- Two of these on the front of a battery module let an installer draw it out of its cabinet and steer it back onto the rails.
- Mounting face: a flat steel panel, 2 mm thick, with two 5.5 mm holes, one 117 mm above the other. The back of the panel is within reach during assembly.
- Pull: 450 N straight forward, the module's whole weight on one handle.
- Sideways: 200 N while steering.
- Bare or gloved hands, for ten years, indoors at −10 to 45 °C.
- It may stand at most 95 mm out from the panel.
- 8,000 a year.

A bow bent from 10 mm S235 rod gives a round grip without any welding, and a bender needs no special tool for 8,000 a year. Chrome plating stands up to hands and gloves.

- **Rod size.** With 450 N at mid-grip, and the ends taken as free to turn, the stress is 450 × 117 / 4 / (π × 10³ / 32) = 134 MPa. S235 yields at 235.
- **Room for a hand.** The rod's middle line stands 35 mm out, which leaves 30 mm behind the grip. Between the two bends of 15 mm radius, 87 mm are straight. Over all it stands 40 mm out, well inside the 95 allowed.
- **Ends.** They are cut square, drilled 14 mm deep and tapped M5 for 11 mm. Screws come from behind, so the front shows none.
- **Sideways push.** 200 N at 35 mm gives each end 3.5 N m. Tipping on the edge of the rod, 5 mm from the screw's axis, it pulls the screw with 3,500 / 5 = 700 N, which an M5 carries easily.

The part in CadQuery (millimetres):

```python
"""Handle."""

import cadquery as cq

PITCH = {3: 0.5, 4: 0.7, 5: 0.8, 6: 1, 8: 1.25}
HANDLE_SPAN = 117
HANDLE_REACH = 35
HANDLE_D = 10
HANDLE_R = 15
HANDLE_TAP, HANDLE_DRILL = 11, 14

half = HANDLE_SPAN / 2
path = (
    cq.Workplane("YZ")
    .moveTo(-half, 0)
    .vLineTo(HANDLE_REACH - HANDLE_R)
    .tangentArcPoint((HANDLE_R, HANDLE_R))
    .hLineTo(half - HANDLE_R)
    .tangentArcPoint((HANDLE_R, -HANDLE_R))
    .vLineTo(0)
)
handle = (
    cq.Workplane("XY")
    .center(0, -half)
    .circle(HANDLE_D / 2)
    .sweep(path)
    .faces("<Z")
    .workplane(origin=(0, 0, 0))
    .rarray(1, HANDLE_SPAN, 1, 2)
    .hole(5 - PITCH[5], HANDLE_DRILL)
    .faces("<Z")
    .workplane(origin=(0, 0, 0))
    .rarray(1, HANDLE_SPAN, 1, 2)
    .hole(5, HANDLE_TAP)
)

result = handle
```
